To the right of a wafer stocker's hand ports, operators need six push buttons and four lamps at chest to eye height. This part carries them and closes its field of the front wall.

The field is 372 mm wide and 630 mm high, between two welded posts and two rails, 30 mm deep. Its size may be off by a millimetre. All places are from its centre. Buttons: one column 89 mm to the left, pitch 63.5 mm, the lowest 125.75 mm down. Lamps: one row 13 mm down, pitch 32 mm, the first 46 mm to the right. All clip into 16 mm holes, stand 5 mm proud and reach 20 mm back. A label of 160 × 100 mm is stuck on 94 mm right and 90 mm down.

The outer face belongs 8 mm behind the frame's. Storage racks begin at 30 mm. The posts have M4 threads in their flanks, 21 mm deep: on the left 205 mm above and below centre, on the right at centre. No screw may show outside. 30 a year.

Thirty a year don't pay for a press tool, so this is a laser-cut and folded tray of 1.21 mm DC01, powder coated. All four edges are folded back, which stiffens the thin sheet where fingers press. The folds end 29.5 mm behind the frame's face, just short of the racks.

At its bends the tray measures 370 × 628 mm, 1 mm less than the field on every side, to take up the frame's scatter. The side folds are left 3° open. Their edges then reach the posts, and spring in where the field is narrow.

Three M4 screws go through the side folds from inside, so none shows. The lower left hole is round and sets the height. The other two are slots, 7.5 mm long, that follow the threads. Two screws on one side and one on the other keep the tray from swivelling.

Ten 16 mm holes take the buttons and lamps. With the face 8 mm back, their heads stay 3 mm behind the frame, so a passing trolley hits the frame first. The label's area is left plain.

CAD program (build123d, mm):

```python
"""Right button panel."""

from math import atan2, degrees, radians, tan
from build123d import *

X, Y, Z = Vector(1, 0, 0), Vector(0, 1, 0), Vector(0, 0, 1)
CUT = Mode.SUBTRACT
ON_BASE = (Align.CENTER, Align.CENTER, Align.MIN)
LENGTH = 3340
HEIGHT = 2900
FLOOR_GAP = 60
CORNER = 50
BAR = 30
LONG_SPAN = LENGTH - 2 * CORNER
PANEL_T = 1.21
CLEAR = {3: 3.4, 4: 4.5, 5: 5.5, 6: 6.6, 8: 9, 10: 11}
SKIRT, FASCIA = (FLOOR_GAP + CORNER, 340), (2730, HEIGHT - CORNER)
WALL = (SKIRT[1] + BAR, FASCIA[0] - BAR)
FIELD = (WALL[0] + BAR, WALL[1] - BAR)
ROW_PITCH = 660
ROWS = [(FIELD[0] + k * ROW_PITCH, min(FIELD[0] + (k + 1) * ROW_PITCH - BAR, FIELD[1])) for k in range(4)]
STRIP_SPLIT = 1650
STRIP_ROWS = [(FIELD[0], STRIP_SPLIT), (STRIP_SPLIT + BAR, FIELD[1])]


def both(*places):
    return sorted({side * place for place in places for side in (-1, 1)})


def bays(posts, span, width=BAR):
    edges = [-span / 2, *(post + side * width / 2 for post in posts for side in (-1, 1)), span / 2]
    return list(zip(edges[::2], edges[1::2]))


def size(span):
    return span[1] - span[0]


def middle(span):
    return (span[0] + span[1]) / 2


def about(width, centre=0):
    return centre - width / 2, centre + width / 2


def spaced(count, pitch, centre=0):
    return [centre + (k - (count - 1) / 2) * pitch for k in range(count)]


def grid(xs, ys, zs):
    return [(x, y, z) for x in xs for y in ys for z in zs]


PORT_POST_X, STRIP_POST_X, DOOR_POST_X = 305, 707, 985
FRONT_POSTS = both(PORT_POST_X, STRIP_POST_X, DOOR_POST_X)
FRONT_BAYS = bays(FRONT_POSTS, LONG_SPAN)
PORT_BAY, MID_BAY, STRIP_BAY, SIDE_BAY = FRONT_BAYS[3:]
PANEL_RECESS = 8
PANEL_BACK = BAR - 0.5
PANEL_SIDE_GAP, PANEL_END_GAP, PANEL_SLOT = 1, 1, 7.5  # room at the bends for the welded frame's scatter
PANEL_SCREW_Y = 21
PANEL_SCREW_INSET = 110
LOW_PANEL_INSET = 25


def staggered(zs):
    """The heights of a tray's screws on its left and on its right edge. No two share an axis, so that it can't swivel."""
    if size(zs) < size(ROWS[0]):
        return [zs[1] - LOW_PANEL_INSET], [zs[0] + LOW_PANEL_INSET]
    return [zs[0] + PANEL_SCREW_INSET, zs[1] - PANEL_SCREW_INSET], [middle(zs)]


PANEL_SCREWS = [[z for row in ROWS for z in staggered(row)[edge]] for edge in (0, 1)]
BUTTON_X = 417
BUTTONS_Z = spaced(6, 63.5, 1408)
BUTTON_HOLE = 16
LAMPS_X, LAMP_Z = spaced(4, 32, 600), 1362


def block(xs, ys, zs, mode=Mode.ADD):
    with Locations((middle(xs), middle(ys), middle(zs))):
        Box(abs(size(xs)), abs(size(ys)), abs(size(zs)), mode=mode)


def boss(diameter, places, along, length, mode=Mode.ADD):
    with Locations(*(Plane(place, z_dir=along) for place in places)):
        Cylinder(diameter / 2, length, align=ON_BASE, mode=mode)


def drill(diameter, places, along, depth):
    boss(diameter, places, along, depth, CUT)


def shifted(places, x=0, y=0, z=0):
    return [(a + x, b + y, c + z) for a, b, c in places]


def flange(corner, out, up, length, height, t, radius=None, splay=0):
    """A bend of 90 degrees less splay, and its leg. corner: the middle of the sharp outer edge; out: the leg's outer side; up: the way it runs."""
    inner = radius or t
    outer = inner + t
    plane = Plane(corner, x_dir=out, z_dir=out.cross(up)).offset(-length / 2)
    with BuildSketch(plane) as face:
        with BuildLine():
            outside, inside = (CenterArc((-outer, outer), r, -90, 90 - splay) @ 1 for r in (outer, inner))
            leg = Vector(tan(radians(splay)), 1) * (height - outer)
            Line((-outer, 0), (-outer, t))
            Polyline(outside, outside + leg, inside + leg, inside)
        make_face()
    extrude(face.sketch, length, dir=plane.z_dir)


def tray(xs, zs, ys, t, ends=True, splay=0):
    """A sheet that faces -y, with its edges folded toward +y; the bends have an inner radius of one thickness."""
    width, height = size(xs) - 4 * t, size(zs) - (4 * t if ends else 0)
    block(about(width, middle(xs)), (ys[0], ys[0] + t), about(height, middle(zs)))
    for x, out in zip(xs, (-X, X)):
        flange((x, ys[0], middle(zs)), out, Y, height, size(ys), t, splay=splay)
    for z, out in zip(zs, (-Z, Z)) if ends else ():
        flange((middle(xs), ys[0], z), out, Y, width, size(ys), t)


def panel_screws(zs):
    """The heights at which a panel is screwed to the post on its left, and to the one on its right."""
    if zs not in (FIELD, *STRIP_ROWS):
        return staggered(zs)
    left, right = ([z for z in heights if zs[0] < z < zs[1]] for heights in PANEL_SCREWS)
    return (left[::3], [*right[:2], right[-1]]) if zs == FIELD else ([left[0], left[-1]], right[:1])


def panel_splay(recess, t):
    """The side flanges are left so many degrees open: their edges bear on the posts, and spring in where a bay is narrow."""
    return int(10 * degrees(atan2(PANEL_SIDE_GAP, PANEL_BACK - recess - 2 * t))) / 10


def panel_gap(y, recess, t):
    return PANEL_SIDE_GAP - (y - recess - 2 * t) * tan(radians(panel_splay(recess, t)))


def panel(xs, zs, recess=PANEL_RECESS, t=PANEL_T, ends=True):
    splay, x = panel_splay(recess, t), size(xs) / 2 - panel_gap(PANEL_SCREW_Y, recess, t)
    tray(about(size(xs) - 2 * PANEL_SIDE_GAP), about(size(zs) - 2 * PANEL_END_GAP), (recess, PANEL_BACK), t, ends, splay)
    for side, heights in zip((-1, 1), panel_screws(zs)):
        outside = Plane((side * x, PANEL_SCREW_Y, -middle(zs)), x_dir=Z, z_dir=(side * X).rotate(Axis.Z, -side * splay))
        with BuildSketch(outside) as holes:  # one round hole sets the panel's height; the others are slots
            for z in heights:
                with Locations((z, 0)):
                    if (side, z) == (-1, heights[0]):
                        Circle(CLEAR[4] / 2)
                    else:
                        SlotOverall(PANEL_SLOT, CLEAR[4])
        extrude(holes.sketch, 2 * t, both=True, mode=CUT)


def switch_holes(diameter, centre, xs, zs):
    drill(diameter, shifted(grid(xs, [PANEL_RECESS], zs), -centre, 0, -middle(ROWS[1])), Y, PANEL_T)


with BuildPart() as piece:
    panel(MID_BAY, ROWS[1])
    switch_holes(BUTTON_HOLE, middle(MID_BAY), [BUTTON_X], BUTTONS_Z)
    switch_holes(BUTTON_HOLE, middle(MID_BAY), LAMPS_X, [LAMP_Z])

result = piece.part
```
